A laptop shelf hangs on the side of a laboratory machine from three 16 mm posts with M6 threads in their ends, and this part lies between posts and shelf to keep the shelf's upright back at least 5 mm clear of the machine's bulging cover, which comes level with the post ends. From the upper post, the others stand 64 mm below it and 64 mm below and 70 mm to the rear; removable M6 knobs clamp the shelf through the upper and the rear one, and the shelf's back, which must lie flat, reaches from 13 mm in front to 183 mm behind and down to 90 mm below. A hand may lean on the shelf with 80 N, 310 mm out, on top of a 15 N laptop at 167 mm; 200 a year.

Leaning on the shelf gives 80 × 0.310 + 15 × 0.167 = 27 N m, which tips the shelf about the spacer's lower edge. The lower that edge, the less the upper knob has to pull. I carry the plate 14 mm below the lower posts, 78 mm under the knob, so the pull is 27/0.078 = 350 N. Loose washers would leave the shelf to bear on two small spots.

The plate is 144 × 92 mm, laser-cut from 6 mm aluminium 6061-T6 and anodised. Six millimetres gives the wanted gap to the cover.

Two plain 6.6 mm holes pass the knobs. The third post takes a countersunk M6 screw, whose head lies flush so that the shelf seats flat. It keeps the spacer on the machine when the shelf is taken off. The countersink leaves about 2.5 mm of full-size hole beneath it.

The model, in build123d:

```python
"""Shelf spacer. x runs to the rear and y up, from the machine's origin: the upper post is at (-150, 196). The posts end at z = 0, and the shelf lies on z = 6."""

from functools import cache
from build123d import *

clear = {2: 2.4, 2.5: 2.9, 3: 3.4, 4: 4.5, 5: 5.5, 6: 6.6}
shelf_y = (-163, 33)
shelf_gap = 6
shelf_spots = [(-150, 196), (-80, 132)]
shelf_posts = shelf_spots + [(shelf_spots[0][0], shelf_spots[1][1])]


def circles(spots, d, mode=Mode.SUBTRACT):
    with Locations(*spots):
        Circle(d / 2, mode=mode)


def pane(x, y, r=0, mode=Mode.ADD):
    with Locations((sum(x) / 2, sum(y) / 2)):
        if r:
            RectangleRounded(x[1] - x[0], y[1] - y[0], r, mode=mode)
        else:
            Rectangle(x[1] - x[0], y[1] - y[0], mode=mode)


@cache
def make_shelf_spacer():
    with BuildPart() as spacer:
        with BuildSketch():
            pane((shelf_y[0] - 8, shelf_y[1] - 60), (shelf_spots[1][1] - 14, shelf_spots[0][1] + 14), 6)
            circles(shelf_spots, clear[6])
        extrude(amount=shelf_gap)
        with Locations((*shelf_posts[2], shelf_gap)):
            CounterSinkHole(clear[6] / 2, 6.8, shelf_gap, 90)
    return spacer.part


result = make_shelf_spacer()
```
